One oil supply has to move two fork cylinders evenly and lock them at rest. House these bought cartridges in one body:

- a flow divider, cavity C10-4, side ports at 18.3, 34.1 (inlet) and 50 mm;
- two pilot-operated checks, C08-3, ports at 14.7 (cylinder) and 29 mm, pilot on the nose;
- a relief valve, C10-2, between the two supply lines.

It hangs on the back of a horizontal beam, 70 mm high and 30 mm thick, on two M8 screws. Their tapped holes lie 268 and 306 mm from the frame's middle, 25 mm above the beam's lower edge. Below the beam a fixed cylinder runs past, its back 35 mm ahead of the beam's back. Measured from the frame's middle, a coupler plate may come in to 335 mm, and no cartridge head may touch it. Two G3/8 supply elbows enter from above. Of four G1/4 cylinder lines, three leave toward the frame's middle and one downward. Pressure reaches 25 MPa, flow 15 l/min. 300 a year, outdoors.

I let the divider's own port spacing set out the body. It lies along the length, and the two checks sit below it, square to it, exactly under its two outlets. Straight bores from the underside then join each outlet to its check, and the supply drops straight onto the inlet. One more bore crosses both checks' noses and carries the closing line, so closing pressure opens both. The two bores from below, a third that links the closing supply to that crossing bore, and the crossing bore itself are closed with M8 x 1 taper plugs.

Those two checks alone would lock the forks only against closing. An outward push on one fork would put pressure on the closing line, open both checks and let the forks drift sideways together. A third check of the same kind therefore sits between the closing supply and both rod lines. It enters from the back, above the other two and between them. The opening supply drops on past the divider to its nose and opens it. One bore from below brings it closing oil from the crossing bore, which feeds no cylinder, and another joins it to both rod lines. Both have the same plugs.

All this fits in 76 x 85 x 135 mm. I use S355, milled, drilled and tapped, then zinc plated. Every port has a flat face, and each cavity has an O-ring seat and 20 degree lead-ins, so that the cartridges' seals are not cut.

The upper 50 mm is cut back by 15 mm in front. The body therefore sits on the beam's back and reaches under its lower edge, which sets its height. Behind, the upper part is cut back by 16 mm, so the two screws pass through only 45 mm, clear of the oil ways.

The third check is one more cartridge to buy. It also puts the two rod lines 14 mm further back than two checks would need, and the lower one 3 mm lower, so I ask the hoses' designer to move their ends to suit.

CAD program (CadQuery, mm):

```python
"""Distributor block.

x = 0 is its front, 15 mm ahead of the beam's back, and x runs backward.
y = 0 is its end 233 mm from the frame's middle, and y runs outward.
z = 0 is its underside, 85 mm below the beam's lower edge.
"""

import math
import cadquery as cq

M8_FINE = (8, 1, 7)
G14, G38 = (13.16, 1.337, 11.8), (16.66, 1.337, 15.25)  # G1/4 and G3/8 to ISO 228
UNF34, UNF78 = (19.05, 1.588, 17.5), (22.23, 1.814, 20.5)  # 3/4-16 UNF and 7/8-14 UNF
RUN_OUT = 2.5  # pitches drilled beyond a blind thread
OIL_D = 6
PORT_TAP = 14.5
DIVIDER = (UNF78, 18.6, [(UNF78[2], 22.2), (19.05, 38.5), (17.46, 54), (15.88, 63.5)], (18.3, 34.1, 50))  # outlet, inlet, outlet
RELIEF = (UNF78, 18.6, [(UNF78[2], 23.8), (15.88, 33.3)], (19,))  # between its side and its nose, either way
CHECK = (UNF34, 15.1, [(UNF34[2], 18.5), (15.88, 33), (14.29, 43.3)], (14.7, 29))  # cylinder, inlet; the pilot acts on its nose
RING_SEATS, RING_SEAT_DEEP, RING_SEAT_ANGLE = {UNF34: 20.65, UNF78: 24}, 2.5, 15  # O-ring seat at each mouth, to ISO 11926-1
STEP_LEAD, STEP_ANGLE = 0.8, 20  # lead-in for the cartridge's seals at each step
BLOCK_D, BLOCK_L, BLOCK_H, REBATE_D, REBATE_Z = 76, 85, 135, 15, 85
HEADS_X = 60  # back of the upper part, where the screws' heads lie
LOAD_X, OPEN_X = CHECK[3]
ROD_X = BLOCK_D - LOAD_X  # cylinder port of the third check, which enters from the back; its inlet lies at PILOT_X
RELIEF_X, CLOSE_X, PILOT_X = 35, 44, 47
CHECK_Z, RETURN_Z, DIVIDER_Z, RELIEF_Z = 30, 60, 62, 90
LOCK_Z, ROD_Z = 43, 27  # the third check, and the lower rod line
FAR_CHECK_Y, OPEN_Y, NEAR_CHECK_Y = [BLOCK_L - depth for depth in DIVIDER[3]]
CLOSE_Y = RELIEF[3][0]
GALLERY_D = 8
NOSE_WAY_D = 12
BUNG_WAY_D = 6.25
BUNG_TAP = 10
BLOCK_SCREWS = [(35, 110), (73, 110)]
BLOCK_HOLE = 9


def drilled(d, depth):
    """A blind hole with the drill's point, as (radius, z)."""
    return [(0, 0), (d / 2, 0), (d / 2, -depth), (0, -depth - 0.3 * d)]


def tapped(thread, depth):
    """A blind tapped hole, as (radius, z)."""
    d, pitch, core = thread
    return [(0, 0), (d / 2, 0), (d / 2, -depth), *drilled(core, depth + RUN_OUT * pitch)[2:]] if d == core else [
        (0, 0), (d / 2, 0), (d / 2, -depth), (core / 2, -depth), *drilled(core, depth + RUN_OUT * pitch)[2:]]


def turned(outline, at, outward):
    """A round piece from its half section, given as (radius, z), set into a face."""
    piece = cq.Workplane("XZ").polyline(outline).close().revolve(360, (0, 0, 0), (0, 1, 0))
    return piece.val().moved(cq.Plane(origin=at, normal=outward).location)


TOP, NEAR, BOTTOM = (0, 0, 1), (0, -1, 0), (0, 0, -1)
FEEDS = [((OPEN_X, OPEN_Y, BLOCK_H), TOP, G38, PORT_TAP, GALLERY_D, BLOCK_H - LOCK_Z),  # through the divider's inlet to the third check's nose
         ((CLOSE_X, CLOSE_Y, BLOCK_H), TOP, G38, PORT_TAP, GALLERY_D, BLOCK_H - RETURN_Z + 1)]
OUTLETS = [((LOAD_X, 0, CHECK_Z), NEAR, G14, PORT_TAP, OIL_D, NEAR_CHECK_Y), ((ROD_X, 0, ROD_Z), NEAR, G14, PORT_TAP, OIL_D, OPEN_Y),
           ((ROD_X, 0, RETURN_Z), NEAR, G14, PORT_TAP, OIL_D, OPEN_Y), ((LOAD_X, FAR_CHECK_Y, 0), BOTTOM, G14, PORT_TAP, OIL_D, CHECK_Z)]
# The last three: from the third check to both rod lines, closing oil up to its inlet, and the bore across the other two noses
BUNGS = [*[((x, y, 0), BOTTOM, M8_FINE, BUNG_TAP, BUNG_WAY_D, RETURN_Z) for x, y in ((OPEN_X, NEAR_CHECK_Y), (OPEN_X, FAR_CHECK_Y), (CLOSE_X, CLOSE_Y))],
         ((ROD_X, OPEN_Y, 0), BOTTOM, M8_FINE, BUNG_TAP, BUNG_WAY_D, RETURN_Z + 2), ((PILOT_X, OPEN_Y, 0), BOTTOM, M8_FINE, BUNG_TAP, OIL_D, LOCK_Z),
         ((PILOT_X, BLOCK_L, CHECK_Z), (0, 1, 0), M8_FINE, BUNG_TAP, BUNG_WAY_D, BLOCK_L - CLOSE_Y + 5)]
CAVITIES = [((OPEN_X, BLOCK_L, DIVIDER_Z), (0, 1, 0), DIVIDER, None), ((RELIEF_X, 0, RELIEF_Z), NEAR, RELIEF, OPEN_Y + 3),
            *[((0, y, CHECK_Z), (-1, 0, 0), CHECK, PILOT_X + 3) for y in (NEAR_CHECK_Y, FAR_CHECK_Y)],
            ((BLOCK_D, OPEN_Y, LOCK_Z), (1, 0, 0), CHECK, PILOT_X + 3)]  # the third check holds both rod lines


def taper(wide, narrow, depth, angle):
    """A cone that narrows downward from a depth, as (radius, z)."""
    return [(wide / 2, -depth), (narrow / 2, -depth - (wide - narrow) / 2 / math.tan(math.radians(angle)))]


def cavity_outline(cavity, nose):
    """The O-ring seat with its run-out into the thread, then each land with its lead-in, then the way from the nose."""
    thread, tap_depth, steps, _ = cavity
    mouth = RING_SEATS[thread]
    throat = mouth - 2 * RING_SEAT_DEEP * math.tan(math.radians(RING_SEAT_ANGLE))
    outline = [(0, 0), (mouth / 2, 0), *taper(throat, thread[0], RING_SEAT_DEEP, 45),
               (thread[0] / 2, -tap_depth), (thread[2] / 2, -tap_depth)]
    for (above, shoulder), (d, _) in zip(steps, steps[1:]):
        outline += [(above / 2, -shoulder), *taper(min(above, d + 2 * STEP_LEAD), d, shoulder, STEP_ANGLE)]
    d, depth = steps[-1]
    outline.append((d / 2, -depth))
    if nose:
        outline += [(NOSE_WAY_D / 2, -depth), (NOSE_WAY_D / 2, -nose)]
    outline.append((0, outline[-1][1]))
    return list(dict.fromkeys(outline))  # a lead-in as wide as its step leaves no ledge


block = cq.Workplane("XY").box(BLOCK_D, BLOCK_L, BLOCK_H, centered=False)
block = block.cut(cq.Workplane("XY", origin=(0, 0, REBATE_Z)).box(REBATE_D, BLOCK_L, BLOCK_H, centered=False))
block = block.cut(cq.Workplane("XY", origin=(HEADS_X, 0, REBATE_Z)).box(BLOCK_D, BLOCK_L, BLOCK_H, centered=False))
for at, outward, thread, tap_depth, way, depth in FEEDS + OUTLETS + BUNGS:  # G ports to ISO 1179
    block = block.cut(turned(tapped(thread, tap_depth), at, outward))
    block = block.cut(turned(drilled(way, depth), at, outward))
for at, outward, cavity, nose in CAVITIES:
    block = block.cut(turned(cavity_outline(cavity, nose), at, outward))
block = block.cut(cq.Workplane("YZ").pushPoints(BLOCK_SCREWS).circle(BLOCK_HOLE / 2).extrude(BLOCK_D))

result = block
```
